At each end of a servo motor's rotor, something must offer metal that can be drilled away to balance it. It sits on a shaft ground to 22.025 mm, against the end of a steel core 42 mm across whose magnets reach 48.4 mm. At the front there are 4 mm between the core and a shaft collar of 23.5 mm. The winding's insulation around it is 51 mm across inside. The rotor weighs about 1.5 kg, turns at 4,000 rpm and reaches 110 °C. It must not draw the magnets' field out at the ends. The need is 12,000 a year.

Steel against the magnets' ends would short part of their field, so the ring has to be non-magnetic. Brass C360 is also dense, so a small hole removes a useful weight, and it turns quickly from bar.

The ring fills the 4 mm in front of the core and is 46 mm across, which keeps it 2.5 mm from the winding's insulation. A flat-bottomed 5 mm hole 3 mm deep at 17 mm radius takes out 0.5 g, or 8.5 g mm. That is about the whole unbalance that grade G2.5 allows this rotor. The hole needs an end mill: a common drill's point reaches 1.5 mm deeper and would go through the 4 mm ring into the core.

Brass grows more than steel. At 110 °C a 22 mm bore opens by about 0.018 mm more than the shaft, so I bore it to 21.975 mm, a shrink of 0.05 mm that stays tight when hot. A small chamfer in the bore leads it onto the shaft.

The part in build123d (millimetres):

```python
"""Balance ring."""

from build123d import *

LEAD = 0.5  # chamfer on the outer edge; the bore's lead-in is 0.3
CORE_BORE = 22
CORE_SHRINK = 0.025
BALANCE_D, BALANCE_T, BALANCE_SHRINK = 46, 4, 0.05  # the rings keep clear of the winding's insulation
BALANCE_BORE = CORE_BORE + CORE_SHRINK - BALANCE_SHRINK


def figure(points, plane=Plane.XY, radius=0):
    """A closed outline through (x, y) or (x, y, corner radius)."""
    points = [(*p, radius)[:3] for p in points]
    if sum(a[0] * b[1] - a[1] * b[0] for a, b in zip(points, points[1:] + points[:1])) < 0:
        points.reverse()
    with BuildSketch(plane) as sketch:
        Polygon(*[p[:2] for p in points], align=None)
        for r in sorted({p[2] for p in points} - {0}):
            spots = [Vector(p[:2]) for p in points if p[2] == r]
            fillet([v for v in sketch.vertices() if any((v.center() - s).length < 1e-4 for s in spots)], r)
    return sketch.sketch


def section(points):
    """The half section of a round piece, through (r, z)."""
    return figure(points, Plane.XZ)


BALANCE_OUT = [(BALANCE_D / 2 - LEAD, 0), (BALANCE_D / 2, LEAD), (BALANCE_D / 2, BALANCE_T)]
BALANCE_IN = [(BALANCE_BORE / 2 + 0.3, 0), (BALANCE_BORE / 2, 0.3), (BALANCE_BORE / 2, BALANCE_T)]

with BuildPart() as ring:
    revolve(section(BALANCE_OUT + BALANCE_IN[::-1]), Axis.Z)

result = ring.part
```
